- A finger of a robot's gripper: a drive at its short arm swings it, and its far end carries a jaw. Positions are from its pivot.
- Pivot: steel bushes with 6.96 mm journals.
- Jaw pin: 5 mm, 195 mm forward and 4 mm outward.
- Drive pin: 5 mm, 24 mm forward and 47 mm inward. Both pins turn in this piece.
- Jaw and drive links straddle it, leaving 10.4 mm.
- A second link, 15 mm wide at its pivot, runs parallel 18 mm outward. When the finger points 24 degrees inward, its end position, their centre lines are 16.5 mm apart.
- Peak load, shut: 1,260 N at the drive pin and 310 N at the jaw's pad. As the pad lies beyond the jaw pin, it also pulls about 690 N along the finger.
- Rain and grit. 80 a year.

Three parallel holes in one plane make this a flat bell crank, so I mill it from 12 mm plate, outline and both faces, and then drill and ream the holes. A finished thickness of 10 mm leaves 0.2 mm on each side between its neighbours. Rolled 10 mm plate can be 0.4 mm over, which would fill that gap, and a laser would leave fine cracks along the edges of 7075, where the bending stress is highest.

The pivot takes the full bending moment, 310 N × 178 mm = 55 N m with the finger swung in. The eye there is 15 mm wide around a 7 mm bore, which gives about 164 MPa; the pull along the finger adds 9. That suits 7075 and leaves little for a softer alloy. A wider eye would soon meet the parallel link, which comes within 1.5 mm.

From the pivot both arms taper to 12 mm ends, since the moment falls away toward the pins. A 12 mm radius fills the inner corner between them, where a sharp notch would start a crack. The pin holes are 5.03 mm, so the finger turns on its pins.

The model, in build123d:

```python
"""Finger. A bell crank: the drive links work its short arm. Its pivot lies at x = 87, y = -238; forward is -y and outward is +x."""

import math
from build123d import *

UP = (0, 0, 1)
UNDER_TOP = (Align.CENTER, Align.CENTER, Align.MAX)
SLIP = 0.03


def facing(way, *points):
    """Places at these points with z along way."""
    return [Location(Plane(point, z_dir=way)) for point in points]


def tangent_normal(a, b):
    """The outward normal of a band that runs anticlockwise from circle a to circle b; circles are (u, v, radius)."""
    span = math.hypot(b[0] - a[0], b[1] - a[1])
    return math.atan2(b[1] - a[1], b[0] - a[0]) - math.acos((a[2] - b[2]) / span)


def on_circle(circle, angle, out=0):
    return circle[0] + (circle[2] + out) * math.cos(angle), circle[1] + (circle[2] + out) * math.sin(angle)


def wraps(circles):
    """For each circle of a band: the circle, the angle at which the band meets it, and the angle that it wraps."""
    normals = [tangent_normal(a, b) for a, b in zip(circles, circles[1:] + circles[:1])]
    return [(circle, normals[k - 1], (normals[k] - normals[k - 1]) % math.tau) for k, circle in enumerate(circles)]


def wrapped(*circles, out=0):
    """The face inside a band drawn anticlockwise round these circles."""
    arcs = [[on_circle(circle, start + part * wrap, out) for part in (0, 0.5, 1)] for circle, start, wrap in wraps(list(circles))]
    edges = [edge for arc, after in zip(arcs, arcs[1:] + arcs[:1]) for edge in (Edge.make_three_point_arc(*arc), Edge.make_line(arc[2], after[0]))]
    return Face(Wire(edges))


def drill(places, diameter, depth, start=0):
    with Locations(*[place * Pos(0, 0, -start) for place in places]):
        Cylinder(diameter / 2, depth - start, align=UNDER_TOP, mode=Mode.SUBTRACT)


PIVOT_Y, PIVOTS_X, FINGER, FINGER_SPLAY, FINGER_WIDTH, FINGER_THICK = -238, (87, 105), 195, 4, 13, 10
CRANK = (40, -262)
PIN = 5
PIVOT_BUSH = (9, 7)
JAW_PIN_Y = PIVOT_Y - FINGER
x = PIVOTS_X[0]
crank = True

pivot, pin, radius = (x, PIVOT_Y), (x + FINGER_SPLAY, JAW_PIN_Y), FINGER_WIDTH / 2
with BuildPart() as link:
    with BuildSketch() as outline:
        add(wrapped((*pivot, radius + 1), (*pin, radius - 0.5)))
        if crank:
            add(wrapped((*pivot, radius + 1), (*CRANK, radius - 0.5)))
            fillet(outline.vertices().sort_by_distance((x - radius, PIVOT_Y - 2 * radius))[0], 12)
    extrude(amount=FINGER_THICK / 2, both=True)
    drill(facing(UP, (*pivot, FINGER_THICK / 2)), PIVOT_BUSH[1], FINGER_THICK)
    drill(facing(UP, *[(*at, FINGER_THICK / 2) for at in ((pin, CRANK) if crank else (pin,))]), PIN + SLIP, FINGER_THICK)

result = link.part
```
